- Outer body of a right-angle mains adapter. It joins a C13 plug face to an upright socket for the cord, and covers everything between them.
- Datum: the point where the plug's axis meets the upright axis.
- Plug face: 35 mm forward, 23 x 15.8 mm at most, two upper corners bevelled. Three blades of 2 x 4 mm enter: two at 7 mm either side and 2 mm low, earth central and 2 mm high. The inlet is up to 17 mm deep.
- Buried parts: a contact housing of 21 x 13.1 mm, 12.6 to 32.8 mm forward, with a trough 6 mm wide and 3 mm deep underneath; its cap, back to 10.6 mm; a PVC core 20.6 mm wide and 12.2 mm high behind that, with slots in its flanks. From 6 mm before to 6 mm behind the upright axis the core rises to the anchor plate, 7.4 mm up. Housing, cap and core each have a gate stub, 2.2 mm across and 0.2 mm high.
- The hard socket's foot is 12 mm up. Its anchor plate, 21 x 12.4 mm, hangs 2.8 mm below the foot on pillars.
- Loads: 2 N m at the anchor plate; a hand pull of 10 to 50 N.
- Nothing lower than 10 mm below the datum.
- 250 V, dry indoor use; 200,000 a year.

The body has to lock parts together that PVC won't stick to, so it is moulded over them. Flame-retardant PVC flows into the 2.8 mm room above the anchor plate and holds the socket by shape. It also fills the slots of the core.

The tool parts on the middle plane, and the flats above and below have 0.6° of draft. The mould line on top of the nose stands 0.08 mm high, so the nose is 15.7 mm high and stays under 15.8 mm with it, as long as the line underneath is flush.

The nose is 18.5 mm long. It reaches the floor of a 17 mm inlet while the shoulder stays 1.5 mm clear. Its skin over the housing is 1 mm at the flanks, 1.3 mm above and 2.2 mm at the face, where slots of 2.7 x 5.2 mm admit the blades.

Behind the shoulder the body narrows from 26.5 to 24.6 mm. The flat flanks give a grip for pulling, and the flare gives fingers a stop when pushing in. The lowest point is 8.3 mm below the datum.

The model, in FreeCAD:

```python
"""Body. The origin is on the upright axis, 8.3 mm below the datum; z is up, and the plug points to -Y."""

import FreeCAD as App
import Part
from FreeCAD import Vector
from math import copysign, degrees, radians, sin, tan

PITCH, EARTH_OFF = 14, 4
POLES = [(-PITCH / 2, -EARTH_OFF / 2), (0, EARTH_OFF / 2), (PITCH / 2, -EARTH_OFF / 2)]
DRAFT = 0.6
NOSE_W, NOSE_H, NOSE_L, NOSE_BEVEL, NOSE_BEVEL_R, NOSE_R = 23, 15.7, 18.5, 5, 4.5, 2.5
SEAM_W, SEAM_H = 0.3, 0.08
SLOT_W, SLOT_H = 2.7, 5.2
SHOULDER_Y, SHOULDER_W, SHOULDER_H, FLARE_L = -16.5, 26.5, 16.6, 7
WAIST_W, WAIST_H, EDGE_R = 24.6, 15.8, 3
NECK_D, HEEL_Y, HEEL_RAMP, HEEL_R = 15.8, 2, 2, 3.2
PANEL_Y, PANEL_L, PANEL_H, PANEL_DEEP = -4.2, 14, 6, 0.4
AXIS_Z, FACE_Y = SHOULDER_H / 2, SHOULDER_Y - NOSE_L
SHROUD_Z = 20.3
SMALL_R = 0.5
ANCHOR_W, ANCHOR_D, ANCHOR_T, ANCHOR_R, ANCHOR_DEEP = 21, 12.4, 1.8, 1.5, 4.6
PILLAR_W, PILLAR_D, PILLAR_Y = 4.4, 8, 1.6
SKIN, FLANK_SKIN, FACE_SKIN = 1.3, 1, 2.2
HOUSING_L = 20.2
HOUSING_BEVEL = 4.5
TROUGH_W = 6
TROUGH_H = 3
CAP_T = 2
CAP_Y = FACE_Y + FACE_SKIN + HOUSING_L
PREMOULD_W, PREMOULD_H, PREMOULD_D, PREMOULD_BEVEL, PREMOULD_R = 20.6, 12.2, 12, 4.2, 1
KEY_W, KEY_H, KEY_X, KEYS = 1.8, 9, 3.6, [(3.6, 8.5), (-8.2, 15.5)]
TIE_W, TIE_H, TIE_Z = 1.4, 2.2, 4.9
STUB_D, STUB_H = 2.2, 0.2
HOUSING_GATE = (Vector(0, -2.1, HOUSING_L), Vector(0, 0, 1))
CAP_GATE = (Vector(0, NOSE_H / 2 - SKIN, -CAP_T / 2), Vector(0, 1, 0))
PREMOULD_GATE = (Vector(0, PREMOULD_D / 2, AXIS_Z), Vector(0, 1, 0))


def across(shape, y, z=AXIS_Z):
    """Turns a shape from the XY plane to stand square to the nose, facing the appliance."""
    return shape.rotated(Vector(0, 0, 0), Vector(1, 0, 0), 90).translated(Vector(0, y, z))


def sideways(shape, x=0):
    """Turns a shape from the XY plane to the YZ plane, facing +X."""
    return shape.rotated(Vector(0, 0, 0), Vector(1, 1, 1), 120).translated(Vector(x, 0, 0))


def rounded(corners):
    """The edges of a polygon in the XY plane; each corner is (x, y, radius)."""
    points = [Vector(x, y, 0) for x, y, r in corners]
    bends = []
    for i, (x, y, r) in enumerate(corners):
        point = points[i]
        a = (points[i - 1] - point).normalize()
        b = (points[i + 1 - len(points)] - point).normalize()
        half = a.getAngle(b) / 2
        middle = point + (a + b).normalize() * (r / sin(half) - r)
        bends.append((point + a * (r / tan(half)), middle, point + b * (r / tan(half))))
    edges = []
    for i, (start, middle, end) in enumerate(bends):
        if corners[i][2] > 0:
            edges.append(Part.Arc(start, middle, end).toShape())
        edges.append(Part.LineSegment(end, bends[i + 1 - len(bends)][0]).toShape())
    return edges


def slot(x, y, length, width):
    """The edges of a slot in the XY plane, along Y."""
    r, reach = width / 2, (length - width) / 2
    a, b = Vector(x + r, y - reach, 0), Vector(x + r, y + reach, 0)
    c, d = Vector(x - r, y + reach, 0), Vector(x - r, y - reach, 0)
    return [
        Part.LineSegment(a, b).toShape(),
        Part.Arc(b, Vector(x, y + reach + r, 0), c).toShape(),
        Part.LineSegment(c, d).toShape(),
        Part.Arc(d, Vector(x, y - reach - r, 0), a).toShape(),
    ]


def prism(edges, length):
    return Part.Face(Part.Wire(edges)).extrude(Vector(0, 0, length))


def drafted(edges, length):
    """A prism on a counter-clockwise outline in the XY plane, narrowed by the draft."""
    rise, inset = Vector(0, 0, length), abs(length) * tan(radians(DRAFT))

    def inward(edge, u):
        return Vector(0, 0, 1).cross(edge.tangentAt(u))

    feet, heads = [], []
    for before, edge in zip([edges[-1], *edges], edges):
        a, b = inward(before, before.LastParameter), inward(edge, edge.FirstParameter)
        foot = edge.valueAt(edge.FirstParameter)
        feet.append(foot)
        heads.append(foot + (a + b) * (inset / (1 + a.dot(b))) + rise)

    sides, lid = [], []
    for i, edge in enumerate(edges):
        following = i + 1 - len(edges)
        if isinstance(edge.Curve, Part.Circle):
            u = (edge.FirstParameter + edge.LastParameter) / 2
            middle = edge.valueAt(u) + inward(edge, u) * inset + rise
            lid.append(Part.Arc(heads[i], middle, heads[following]).toShape())
            slant = Part.LineSegment(feet[i], heads[i]).toShape()
            turn = degrees(edge.LastParameter - edge.FirstParameter)
            sides.append(slant.revolve(edge.Curve.Center, edge.Curve.Axis, turn))
        else:
            lid.append(Part.LineSegment(heads[i], heads[following]).toShape())
            sides.append(Part.Face(Part.makePolygon(
                [feet[i], feet[following], heads[following], heads[i], feet[i]])))
    ends = [Part.Face(Part.Wire(edges)), Part.Face(Part.Wire(lid))]
    shell = Part.Shell(ends + sides)
    # the faces must look outwards
    if shell.Volume < 0:
        shell.reverse()
    return Part.Solid(shell)


def flank_edges(half):
    """The edges round the flank of a half, but not those at its front and its top."""
    reach = max(e.CenterOfMass.x for e in half.Edges)
    flank = [e for e in half.Edges if e.CenterOfMass.x > reach - 0.001]
    front = min(e.CenterOfMass.y for e in flank)
    top = max(e.CenterOfMass.z for e in flank)
    return [e for e in flank if e.CenterOfMass.y > front + 0.001 and e.CenterOfMass.z < top - 0.001]


def six_sided(w, h, bevel, r_bevel, r_square, crown=0):
    """The keyed outline of the coupler; crown is the draft to both sides of a mould line at x = 0."""
    fall = tan(radians(crown))
    half = [
        (w / 2, -h / 2 + fall * w / 2, r_square),
        (w / 2, h / 2 - bevel, r_bevel),
        (w / 2 - bevel, h / 2 - fall * (w / 2 - bevel), r_bevel),
    ]
    top, bottom = ([(0, h / 2, 0)], [(0, -h / 2, 0)]) if crown else ([], [])
    return rounded([*half, *top, *[(-x, y, r) for x, y, r in half[::-1]], *bottom])


def anchor():
    """A plate on three pillars round the pins. The body fills the room over it: 2 N m on the shroud press it with 2 MPa."""
    edge = ANCHOR_D / 2
    side = rounded([
        (edge, 0, 0),
        (edge, ANCHOR_T, 0),
        (0, ANCHOR_T + edge * tan(radians(2 * DRAFT)), 0),
        (-edge, ANCHOR_T, 0),
        (-edge, 0, 0),
    ])
    foot = sideways(prism(side, ANCHOR_W), -ANCHOR_W / 2).translated(Vector(0, 0, -ANCHOR_DEEP))
    upright = [e for e in foot.Edges if abs(e.tangentAt(e.FirstParameter).z) > 0.999]
    foot = foot.makeFillet(ANCHOR_R, upright)
    pillars = [
        prism(slot(x, copysign(PILLAR_Y, y), PILLAR_D, PILLAR_W), ANCHOR_T / 2 - ANCHOR_DEEP)
        for x, y in POLES
    ]
    return foot.multiFuse(pillars).removeSplitter()


def housing_outline():
    return six_sided(NOSE_W - 2 * FLANK_SKIN, NOSE_H - 2 * SKIN, HOUSING_BEVEL, NOSE_BEVEL_R - SKIN, NOSE_R - FLANK_SKIN)


def housing_block():
    block = drafted(housing_outline(), HOUSING_L)
    rim = [e for e in block.Edges if all(v.Z > HOUSING_L - 0.001 for v in e.Vertexes)]
    return block.makeFillet(SMALL_R, rim)


def housing_outside():
    """The trough underneath leads the body's melt to the nose's face, so that the thin skin fills at a low pressure."""
    w, h, r = TROUGH_W / 2, TROUGH_H, TROUGH_H - SMALL_R
    trough = drafted(rounded([(-w, -h, r), (w, -h, r), (w, h, r), (-w, h, r)]), -HOUSING_L)
    return housing_block().cut(trough.translated(Vector(0, SKIN - NOSE_H / 2, HOUSING_L)))


def cap_plate():
    return drafted(housing_outline(), -CAP_T)


def stub(gate):
    origin, normal = gate
    return Part.makeCylinder(STUB_D / 2, 2 * STUB_H, origin - normal * STUB_H, normal)


def premould_outside():
    low, top = AXIS_Z - PREMOULD_H / 2, SHROUD_Z - ANCHOR_DEEP
    edge = PREMOULD_D / 2
    # the column under the anchor; its top has no draft
    side = rounded([(-edge, low, 0), (edge, low, HEEL_R / 2), (edge, top + 1, 0), (-edge, top + 1, 0)])
    room = Part.makeBox(2 * PREMOULD_W, 2 * PREMOULD_D, top, Vector(-PREMOULD_W, -PREMOULD_D, 0))
    core = sideways(drafted(side, PREMOULD_W / 2)).common(room)
    core = core.makeFillet(PREMOULD_R, flank_edges(core))
    core = core.fuse(core.mirror(Vector(0, 0, 0), Vector(1, 0, 0))).removeSplitter()
    # the arm behind the cap
    arm = across(
        prism(six_sided(PREMOULD_W, PREMOULD_H, PREMOULD_BEVEL, PREMOULD_R, PREMOULD_R, DRAFT), CAP_Y + CAP_T),
        CAP_Y + CAP_T,
    )
    premould = core.fuse(arm).removeSplitter()
    # slots core it out, and key the body
    for y, z in KEYS:
        key = sideways(drafted(slot(y, z, KEY_H, KEY_W), KEY_X - PREMOULD_W / 2), PREMOULD_W / 2)
        premould = premould.cut(key).cut(key.rotated(Vector(0, y, 0), Vector(0, 0, 1), 180))
    # the body's flanks are tied through this window
    tie = sideways(prism(slot(KEYS[0][0], TIE_Z, TIE_H, TIE_W), 2 * KEY_X), -KEY_X)
    return premould.cut(tie)


def flare_section(t):
    """Half the body's section, from the waist (t = 0) to the shoulder (t = 1), whose face has draft."""
    w, h = WAIST_W + (SHOULDER_W - WAIST_W) * t * t, WAIST_H + (SHOULDER_H - WAIST_H) * t * t
    edge = h / 2 - w / 2 * tan(radians(DRAFT))
    section = Part.Wire(rounded([(0, -h / 2, 0), (w / 2, -edge, EDGE_R), (w / 2, edge, EDGE_R), (0, h / 2, 0)]))
    turned = section.rotated(Vector(0, 0, 0), Vector(0, 1, 0), DRAFT * t)
    return across(turned, SHOULDER_Y + FLARE_L * (1 - t))


def body_outside():
    waist, back, top, low = SHOULDER_Y + FLARE_L, NECK_D / 2, AXIS_Z + WAIST_H / 2, AXIS_Z - WAIST_H / 2
    # the elbow; its two ends have no draft, so it is drawn too long and trimmed
    side = rounded([
        (waist - 1, low, 0),
        (HEEL_Y, low, HEEL_R),
        (HEEL_Y + HEEL_RAMP, 0, HEEL_R),
        (back, 0, HEEL_R),
        (back, SHROUD_Z + 1, 0),
        (-back, SHROUD_Z + 1, 0),
        (-back, top, 0),
        (waist - 1, top, 0),
    ])
    room = Part.makeBox(2 * WAIST_W, 2 * (back - waist), SHROUD_Z + 1, Vector(-WAIST_W, waist, -1))
    elbow = sideways(drafted(side, WAIST_W / 2)).common(room)
    elbow = elbow.makeFillet(EDGE_R, flank_edges(elbow))
    flare = Part.makeLoft([flare_section(t) for t in (0, 0.5, 1)], True, False, False, 8)
    # the name panel
    panel = Part.makeBox(
        EDGE_R, PANEL_L, PANEL_H,
        Vector(WAIST_W / 2 - PANEL_DEEP, PANEL_Y - PANEL_L / 2, AXIS_Z - PANEL_H / 2),
    )
    # the nose, with the mould line along its top
    nose = across(
        prism(six_sided(NOSE_W, NOSE_H, NOSE_BEVEL, NOSE_BEVEL_R, NOSE_R, DRAFT), -NOSE_L - 1),
        FACE_Y,
    )
    diamond = rounded([(SEAM_W / 2, 0, 0), (0, SEAM_H, 0), (-SEAM_W / 2, 0, 0), (0, -SEAM_H, 0)])
    seam = across(prism(diamond, -NOSE_L - 1), FACE_Y, AXIS_Z + NOSE_H / 2)
    half = elbow.fuse(flare).removeSplitter().cut(panel)
    whole = half.fuse(half.mirror(Vector(0, 0, 0), Vector(1, 0, 0))).removeSplitter()
    return whole.fuse(nose.fuse(seam)).removeSplitter()


def second_stubs():
    return [across(stub(HOUSING_GATE), CAP_Y), across(stub(CAP_GATE), CAP_Y), stub(PREMOULD_GATE)]


def make_body():
    body = (
        body_outside()
        .cut(anchor().translated(Vector(0, 0, SHROUD_Z)))
        .cut(across(housing_outside(), CAP_Y))
        .cut(across(cap_plate(), CAP_Y))
        .cut(premould_outside())
    )
    for pip in second_stubs():
        body = body.cut(pip)
    for x, z in POLES:
        corner = Vector(x - SLOT_W / 2, FACE_Y, AXIS_Z + z - SLOT_H / 2)
        body = body.cut(Part.makeBox(SLOT_W, FACE_SKIN, SLOT_H, corner))
    return body.removeSplitter()


result = make_body()
Part.show(result)
```
